The bottom of a cell culture chamber is wet with condensate at 37 °C, wiped with ethanol and baked at 180 °C. Its upper face lies at z 165, and it continues two 1 mm side walls with inner faces at x ±245 and lower edges at z 212, meets a back pan at y 500 whose outside corners have a 41 mm radius, passes through a 2 mm flange at y 4 to 6, and ends at y -4 as a rim for a gasket (mm from centreline, front face and bench). A foil heater is stuck to the underside, while on top a filled water pan of about 30 N, 265 mm wide at 2.5 mm above the floor, slides in from the front and must stay centred; 2,000 a year.

Condensate, ethanol and the bake call for stainless steel, and dirt must find no corner. I use 1 mm 304, the same thickness as the walls it is welded to, and roll both lower corners of the chamber into this sheet with a 40 mm inside radius. The welds are ground smooth inside.

The piece is 492 mm wide, 504 mm deep and 48 mm high. The rolled corner ends 7 mm below the upper edge, so each side seam lies on flat wall, where a torch and a grinder can reach it.

Two beads guide the pan. They are formed in the sheet itself, so there is no added rail with a crevice under it. They stand 2.5 mm high at x ±136, with 45° flanks that a cloth can follow. Their tops are 267 mm apart inside, which gives the pan 1 mm a side.

The beads rise into the chamber and leave only 10 mm wide hollows below, so the heater lies on metal nearly everywhere.

CAD program (CadQuery, mm):

```python
"""Chamber floor. x = 0 is the centreline; y = 0 lies 248 mm behind the front face, and z = 0, the underside, 164 mm above the bench."""

import cadquery as cq

PAIR = (-1, 1)
T = 1
ROOM_W = 490
ROOM_D = 523
ROOM_R = 40
RIM = 4
LEG = 48
BACK_DEEP = 24
WRAP_L = RIM + ROOM_D + T - BACK_DEEP
BEAD_L, BEAD_W, BEAD_H, BEAD_R = 340, 5, 2.5, 2
BEADS = [(s * 136, 50) for s in PAIR]


def make_chamber_ceiling():
    x = ROOM_W / 2 + T
    inner, outer = ROOM_R, ROOM_R + T
    return (
        cq.Workplane("XZ")
        .moveTo(-x, LEG)
        .lineTo(-x, outer)
        .tangentArcPoint((outer, -outer))
        .lineTo(x - outer, 0)
        .tangentArcPoint((outer, outer))
        .lineTo(x, LEG)
        .lineTo(x - T, LEG)
        .lineTo(x - T, outer)
        .tangentArcPoint((-inner, -inner))
        .lineTo(-x + outer, T)
        .tangentArcPoint((-inner, inner))
        .lineTo(-x + T, LEG)
        .close()
        .extrude(WRAP_L / 2, both=True)
    )


bead_outline = (
    cq.Sketch()
    .rect(BEAD_W + 2 * BEAD_H, BEAD_L + 2 * BEAD_H)
    .vertices()
    .fillet(BEAD_R + BEAD_H)
)
bead = cq.Workplane("XY").placeSketch(bead_outline).extrude(BEAD_H, taper=45)

floor = make_chamber_ceiling()
for x, y in BEADS:  # two beads guide the pan
    floor = floor.union(bead.translate((x, y, T))).cut(bead.translate((x, y, 0)))

result = floor
```
